Two control cables run up the side of a robot's arm and must be kept in place at two points.

- The cables are 8 mm thick, lie side by side 9 mm apart, and have moulded plugs at both ends that are much thicker.
- They follow a 40 mm wide aluminium rail. At each point there is one M5 screw on the rail's midline. The middle between the cables lies 22 mm to one side of it, and 8.5 mm out from the rail's face.
- The arm bends all day, so the sheath must not be cut or pinched.
- The workshop must be able to change a cable without taking off its plugs.
- Outdoors, −10 to 40 °C.
- Two points on each robot, 150 robots a year.

The plugs will not pass through a closed eye, so the clip is split through the cables' centres. The two halves are then alike, and one piece turned over makes the other. Each is 8.5 mm high, so a pair stands 17 mm off the rail.

Each half has a trough 19 mm wide and 5 mm deep. Closed, that gives 19 × 10 mm for cables that fill 17 × 8, so they are guided with 1 mm to spare and not squeezed, however hard the screw is pulled up. The halves meet on their own faces.

The trough lies 22 mm from the 5.5 mm screw hole, so the clip reaches 16 mm past the rail's edge. It is 14 mm long in the direction of the cables.

The edge at both ends of the trough is rounded to 1 mm. The sheath rubs there whenever the arm bends, and a square edge would in time cut it; the floor under it is 3.5 mm thick and can spare that.

Acetal is smooth and kind to a rubber sheath. It must be the black kind, whose carbon black keeps the sun from making it brittle; that needs no coating outdoors. The piece is milled from plate; its whole outline is one open profile, and a corner-rounding cutter follows the trough on both sides of the plate.

The part in OpenSCAD (millimetres):

```openscad
// Cable clip. One of two like halves; x across the rail, y out from its face.

$fn = 96;

CLIP_T = 14;
CLIP_WAY = [-22, 8.5];
MOUTH_R = 1;  // rounds the trough's ends, where the cables rub
CLEAR = 5.5;  // clearance hole for M5

CLIP_X = [-36, 8];
CORNER_R = 3;
TROUGH_R = 5;
TROUGH_RUN = 9;  // between the centres of the trough's round sides

eps = 0.01;

x = CLIP_WAY[0];
y = CLIP_WAY[1];

module body() {
    linear_extrude(CLIP_T, center = true)
        hull() {
            for (cx = [CLIP_X[0] + CORNER_R, CLIP_X[1] - CORNER_R])
                translate([cx, CORNER_R]) circle(CORNER_R);
            translate([CLIP_X[0], CORNER_R])
                square([CLIP_X[1] - CLIP_X[0], y - CORNER_R]);
        }
}

// Half section of the trough: depth along x, length along y, flared at both ends.
module trough_section(back = 0) {
    r = TROUGH_R + MOUTH_R;
    h = CLIP_T / 2;
    flare = [for (a = [0 : 3.75 : 90])
        [r - MOUTH_R * cos(a), h - MOUTH_R + MOUTH_R * sin(a)]];
    n = len(flare);
    polygon(concat(
        [[-back, -h - eps], [r, -h - eps]],
        [for (i = [n - 1 : -1 : 0]) [flare[i][0], -flare[i][1]]],
        flare,
        [[r, h + eps], [-back, h + eps]]
    ));
}

module trough() {
    for (side = [-1, 1])
        translate([side * TROUGH_RUN / 2, 0, 0])
            rotate_extrude() trough_section();
    rotate([90, 0, -90])
        linear_extrude(TROUGH_RUN, center = true) trough_section(back = 1);
}

difference() {
    body();
    translate([x, y, 0]) trough();
    translate([0, -eps, 0])
        rotate([-90, 0, 0]) cylinder(d = CLEAR, h = y + 2 * eps);
}
```
